This part tops a lamp's post, guides the sliding arm and carries the clamp that locks it. The datum is where the arm's vertical axis crosses the clamp screw's horizontal axis.

- The post, a steel tube 15 mm outside, comes from below and ends 5 mm under the datum. It is joined permanently.
- The arm, 12 mm across and painted, slides and turns on the axis. A second guide, 160 mm or more below this part's top, shares the tilting load.
- A collar on the arm, 14.4 mm across at its foot, lands 35 mm above the datum.
- An M6 screw presses the arm through a loose disc, 4.8 mm across and 2.5 mm thick. The screw's tip is 8.5 mm from the arm's axis.
- The screw's handwheel has an 8 mm journal ending 15.3 mm from the axis and a hub face at 18.5 mm. Neither may touch. Its rim starts at 20 mm.
- Clamp force 500 N; the shade's weight adds 0.9 N m.
- 3,000 a year.

A guide, a tube socket and a side boss in one small visible body suit an investment casting in steel, which also brazes to the post. Bore and socket are then cut and the boss tapped in a jig.

- **Bore:** 12.4 mm, which leaves about 0.3 mm of play on a painted arm. It guides over about 39 mm and has a small chamfer at the top.
- **Socket:** 15.1 mm across and 8 mm deep, for the braze. The wall round it is about 2 mm, tapering to 1 mm at the mouth.
- **Boss:** 12 mm across, so 3 mm of metal surrounds the M6 thread. It ends 17 mm from the axis, 1.5 mm short of the hub, so the screw always bears first. A recess 8.5 mm across and 2.5 mm deep clears the journal. About 5 mm of thread stays engaged.

A 1.8 mm blend joins boss and body. The beads round the upper half are for looks.

The part in CadQuery (millimetres):

```python
"""Tee."""

import cadquery as cq

BRAZE_GAP = 0.1
SCREW_D = 6
STEM_D = 15
TEE_D, TEE_BELOW, TEE_ABOVE, TEE_NOSE, TEE_NOSE_D, TEE_BAND, TEE_BAND_D = 19, 13, 35, 3, 17.2, (8, 10.5), 19.8
TEE_BEADS = [[(8.8, TEE_BAND[1]), (9.3, 12.5), (8.6, 14.5)], [(8.6, 16), (9.7, 22), (8.6, 27.5)], [(8.6, 29), (9.3, 32), (7.7, TEE_ABOVE)]]
BOSS_D, BOSS_X, BOSS_BLEND = 12, 17, 1.8
TEE_BORE, TEE_SOCKET, BOSS_RECESS_D, BOSS_RECESS = 12.4, 8, 8.5, 2.5  # the recess takes the wheel's journal


def beads(section, arcs):
    """Arcs with a straight groove between each two."""
    for start, middle, end in arcs:
        section = section.lineTo(*start).threePointArc(middle, end)
    return section


def drilled(d, depth):
    """A blind hole along +z, with the drill's point."""
    return (
        cq.Workplane("XZ")
        .polyline([(0, 0), (d / 2, 0), (d / 2, depth), (0, depth + 0.3 * d)])
        .close()
        .revolve(360, (0, 0, 0), (0, 1, 0))
    )


def tee_casting(bore):
    """The origin is on the clamp screw's axis."""
    corner = 0.8
    section = (
        cq.Workplane("YZ")
        .moveTo(0, -TEE_BELOW)
        .lineTo(TEE_NOSE_D / 2, -TEE_BELOW)
        .lineTo(TEE_D / 2, TEE_NOSE - TEE_BELOW)
        .lineTo(TEE_D / 2, TEE_BAND[0])
        .lineTo(TEE_BAND_D / 2, TEE_BAND[0] + 0.5)
        .lineTo(TEE_BAND_D / 2, TEE_BAND[1] - corner)
        .tangentArcPoint((TEE_BAND_D / 2 - corner, TEE_BAND[1]), relative=False)
    )
    body = beads(section, TEE_BEADS).lineTo(0, TEE_ABOVE).close().revolve(360, (0, 0, 0), (0, 1, 0))
    boss = cq.Workplane("YZ").circle(BOSS_D / 2).extrude(BOSS_X)
    # the blend runs round the foot of the boss
    foot = cq.selectors.BoxSelector((6, -7, -7), (10, 7, 7), boundingbox=True)
    return (
        body.union(boss)
        .edges(foot)
        .fillet(BOSS_BLEND)
        .faces(">Z")
        .workplane(origin=(0, 0, 0))
        .cskHole(bore, bore + 0.8, 90)
    )


socket, recess = drilled(STEM_D + BRAZE_GAP, TEE_SOCKET), drilled(BOSS_RECESS_D, BOSS_RECESS)
screw_hole = cq.Workplane("YZ").circle(SCREW_D / 2).extrude(BOSS_X)
tee = (
    tee_casting(TEE_BORE)
    .cut(socket.translate((0, 0, -TEE_BELOW)))
    .cut(recess.rotate((0, 0, 0), (0, 1, 0), -90).translate((BOSS_X, 0, 0)))
    .cut(screw_hole)
)

result = tee
```
